Below the blades of our turbomolecular pump, smooth discs 120 mm across spin at 60,000 rpm, clockwise seen from above. Between each pair stands a fixed plate that must turn their drag into compression, to exhaust at about 15 mbar. Gas should travel inward over the plate's top, down past the rotor's 32 mm waist, and outward beneath.

The rotor is one piece, so each plate comes in from the sides as two halves; you are designing the half. Take the face it stands on as zero. The disc below ends at -0.6 mm, and the one above begins at 6.4. A ring clamps the plate's rim at 6.0. The clamping rings have a 127 mm bore, and a skirt of 133 mm bore closes round the rim. Touching a disc would wreck the pump. Two plates per pump make 8,000 halves a year.

Spiral channels on both faces do the pumping, and the smooth discs supply the motion. Milling them on two sides of 8,000 pieces a year would take too long, so the half is die cast in A380 and only faced afterwards.

- **Section:** a 3 mm web with channels 1.5 mm deep above and below makes up the 6 mm between the clamping faces.
- **Ribs:** ten on each side of a full plate. The number is even, so a second identical half, turned by 180 degrees, continues the ribs that the joint cuts. They are 3.2 mm wide at the web and lean 6 degrees to leave the die.
- **Facing:** rib tops and rim lie in one plane. The disc gaps, 0.4 mm above and 0.6 mm below, therefore depend on the facing and not on casting accuracy.
- **Bore:** 60 mm, which leaves 14 mm all round the rotor's waist for gas to pass to the underside.
- **Rim:** 132.7 mm across, to enter the 133 mm skirt.

The model, in build123d:

```python
"""Drag plate half."""

from math import asin, degrees, radians, tan
from build123d import *

PLATE_T, PLATE_WEB, PLATE_BORE_R, RIB_W, RIB_DRAFT = 6, 3, 30, 3.2, 6
SPIRALS = 10
SPIRAL_OFFSET = 21
SPIRAL_R = 46.5
SPLIT = 0.05
RING_BORE_R = 63.5
SKIRT_R = 66.5
HALF_R = SKIRT_R - 0.15


def profile(*points):
    """A closed (radius, height) outline, to be revolved about Z."""
    return Face(Wire.make_polygon([(r, 0, z) for r, z in points]))


def spiral_angle(r):
    """How far round its own centre a spiral arc has run where it crosses the radius r."""
    return 90 + degrees(asin((SPIRAL_OFFSET**2 + SPIRAL_R**2 - r**2) / (2 * SPIRAL_OFFSET * SPIRAL_R)))


def drag_disc(stock=0):
    """A whole drag plate about its middle plane: its ribs lead inward on top and outward beneath."""
    top, web, lean = PLATE_T / 2 + stock, PLATE_WEB / 2, tan(radians(RIB_DRAFT))
    with BuildPart() as side:
        revolve(profile((PLATE_BORE_R, 0), (HALF_R, 0), (HALF_R - top * lean / 2, top), (RING_BORE_R + (top - web) * lean, top),
                        (RING_BORE_R, web), (PLATE_BORE_R + web * lean, web)))
        with BuildSketch(Plane.XY.offset(web)):
            with PolarLocations(SPIRAL_OFFSET, SPIRALS):
                SlotArc(Edge.make_circle(SPIRAL_R, start_angle=-spiral_angle(PLATE_BORE_R + 3), end_angle=-spiral_angle(RING_BORE_R + 0.8)), RIB_W)
        extrude(amount=top - web, taper=RIB_DRAFT)
    return side.part + side.part.rotate(Axis.Y, 180)


with BuildPart() as half:
    add(drag_disc())
    split(bisect_by=Plane.XZ.offset(-SPLIT), keep=Keep.BOTTOM)

result = half.part
```
